- A laser scanner looks out of a wide slot in a robot's front cover. This part closes the view into the machine behind it, and carries two floor sensors on brackets.
- Datum: the scanner's axis, and the top of the floor sheet it stands on.
- The slot is 494 mm wide and open from 23 to 65 mm above the floor sheet.
- The scanner must see 107° to each side of straight ahead.
- Two M4 threads in the floor sheet, 65 mm each side of the middle and 100 behind the axis. The sheet ends 112 behind it.
- Within 60 mm of the middle and more than 5 above the sheet, a moving motor comes as near as 108 behind the axis.
- Each bracket needs two M4 threads 24 mm apart and 72 up, centred 153 from the middle and 90 behind the axis, on a face turned 10° outward.
- Seen from outside, so it matches the blue cover. 200 a year.

The wall has to fill the slot's whole width and yet stay behind the scanner's side view. So its 190 mm middle stands 80 mm behind the axis, and two wings sweep back by 10° to make it 497 mm wide. The same angle gives the sensor brackets their faces. The slot is 494 mm wide, so each wing runs 155 mm past its bend: with 152 the wall would be 491 mm wide, and a slit of about 1.5 mm would stay open at each end.

It carries little, so 2 mm aluminium 5052 is enough; this alloy also takes the bends without cracking. One blank is laser cut and gets three bends: the foot and the two wings. The foot folds rearward, out of sight, and ends 110 mm behind the axis, on the floor sheet and under the motor's path. The wings start 6 mm above the floor, free of the foot's bend.

The top is 86 mm above the floor sheet, 21 above the slot, so nobody looks over it at a normal slant. Clinch nuts in 5.4 mm holes give the brackets their threads in thin sheet. Blue powder coat matches the cover.

The part in CadQuery (millimetres):

```python
"""Slot wall. The blue wall behind the scanner.

The robot faces -y, and the origin is on the ground under the centre of its round front.
The scanner's axis is at x = 0, y = -240, and the top of the floor sheet at z = 195.
"""

from math import cos, radians, sin
import cadquery as cq

SLOT_Z = 239
FLOOR_Z = 195  # top of the scanner's black floor
SIDES = (-1, 1)
CLEAR = {3: 3.4, 4: 4.5, 5: 5.5, 6: 6.6, 8: 9}
CLINCH_HOLE = {3: 4.2, 4: 5.4, 5: 6.4, 6: 8.7}


def flange(plane, width, length, angle, t, r):
    """A flange on the sheet's edge, which lies in its outer face: it leaves along the plane's x, folds toward its y and runs straight for length."""
    turn = radians(angle)
    run_x, run_y = length * cos(turn), length * sin(turn)

    def bend(radius, a):
        return radius * sin(a), r + t - radius * cos(a)

    inner = bend(r, turn)
    return (
        cq.Workplane(plane)
        .threePointArc(bend(r + t, turn / 2), bend(r + t, turn))
        .line(run_x, run_y)
        .lineTo(inner[0] + run_x, inner[1] + run_y)
        .lineTo(*inner)
        .threePointArc(bend(r, turn / 2), (0, t))
        .close()
        .extrude(width)
    )


SLOT_WALL_Y, SLOT_WALL_X, SLOT_WALL_T, WING = -160, 95, 2, 10
SLOT_WALL_SPOTS = [(s * 65, SLOT_WALL_Y + 20) for s in SIDES]
HANGER_DROP = -17

half, t, r, z = SLOT_WALL_X, SLOT_WALL_T, 2, (FLOOR_Z + 4, SLOT_Z + 42)

foot = flange(
    cq.Plane(origin=(4 - half, SLOT_WALL_Y, z[0]), xDir=(0, 0, -1), normal=(1, 0, 0)),
    2 * (half - 4), 26, 90, t, r,
)
wing = flange(
    cq.Plane(origin=(half, SLOT_WALL_Y, z[0] + 2), xDir=(1, 0, 0), normal=(0, 0, 1)),
    z[1] - z[0] - 2, 155, WING, t, r,  # just past the slot's end
)

part = (
    cq.Workplane("XY", origin=(0, SLOT_WALL_Y, z[0]))
    .box(2 * half, t, z[1] - z[0], centered=(True, False, False))
    .union(foot)
    .union(wing)
    .union(wing.mirror("YZ"))
)

part = part.cut(
    cq.Workplane("XY", origin=(0, 0, FLOOR_Z - 1))
    .pushPoints(SLOT_WALL_SPOTS)
    .circle(CLEAR[4] / 2)
    .extrude(t + 2)
)

# holes of the sensor brackets, square to the wings
for s in SIDES:
    holes = (
        cq.Workplane("XZ", origin=(s * (half + 58), SLOT_WALL_Y - 1, SLOT_Z + 45 + HANGER_DROP))
        .pushPoints([(-12, 0), (12, 0)])
        .circle(CLINCH_HOLE[4] / 2)
        .extrude(-(t + 2))
        .rotate((s * half, SLOT_WALL_Y + r + t, 0), (s * half, SLOT_WALL_Y + r + t, 1), s * WING)
    )
    part = part.cut(holes)

result = part
```
